We need the front corner posts of a welded chassis for a beach machine, one left and one right, 40 a year. Each stands between a lower and an upper rail. The rails are 40 mm wide, 385 mm apart, with their outer faces in one plane.

Thin skins are screwed to that plane from outside with M6 x 14 screws, and nobody can reach behind them. Measured back from the post's front and up from the lower rail:
- hood and front panel: 19 mm back, at heights 27.5, 152.5, 232.5 and 357.5
- side wall: 46 mm back, at 102.5 and 282.5

When the machine's nose dives, the post is pressed between the rails with up to 1.5 kN. Salt air and wet sand reach it, and the skins come off for service.

The load is little for a tube: 1.5 kN on the 356 mm² left beside a screw hole is about 4 MPa. The screws set the section. The second row lies 46 mm back, so a 40 mm square post would miss it. I take 60 x 40 hollow section with a 2 mm wall, its 60 mm side facing out, which leaves 14 mm behind that row.

A 2 mm wall is too thin to tap for M6, and a loose nut can't be held from behind. So each place gets a 9 mm hole, in the outer wall only, for a rivet nut.

The post is mild steel, sawn to 385 mm so that it fits between the rails, drilled in a jig and coated with the frame after welding. The six heights are symmetrical about the middle, so the same post turned end for end serves the other side.

CAD program (CadQuery, mm):

```python
"""Front post."""

import cadquery as cq

SILL = 115
SEAM = 580
TUBE = 40
THIN_WALL = 2
FRONT_POST = 60
POST_Z = (SILL + SEAM) / 2
POST_LENGTH = SEAM - SILL - 2 * TUBE
RIVET_NUTS = {4: (6, 9), 5: (7, 10), 6: (9, 12)}  # thread: hole, length
WRAP_Y, WRAP_ZS = 19, [POST_Z + k for k in (-165, -40, 40, 165)]
WALL_FRONT_SCREWS = [(46, POST_Z + k) for k in (-90, 90)]


def box_tube(w, h, wall, length):
    """Cold-formed hollow section along Z, about its middle."""
    bore = cq.Workplane("XY").box(w - 2 * wall, h - 2 * wall, length).edges("|Z").fillet(wall)
    return cq.Workplane("XY").box(w, h, length).edges("|Z").fillet(2 * wall).cut(bore)


def drilled_tube(w, length, faces):
    """Box tube along Z with holes for rivet nuts in one wall each: (turn of that wall from +X, across, along, thread)."""
    tube = box_tube(TUBE, w, THIN_WALL, length)
    for turn, across, along, d in faces:
        drill = (
            cq.Workplane("YZ", origin=(TUBE / 2, 0, 0))
            .center(across, along)
            .circle(RIVET_NUTS[d][0] / 2)
            .extrude(2 * THIN_WALL, both=True)
        )
        tube = tube.cut(drill.rotate((0, 0, 0), (0, 0, 1), turn))
    return tube


screws = [*((WRAP_Y, z) for z in WRAP_ZS), *WALL_FRONT_SCREWS]

result = drilled_tube(FRONT_POST, POST_LENGTH, [(0, y - FRONT_POST / 2, z - POST_Z, 6) for y, z in screws])
```
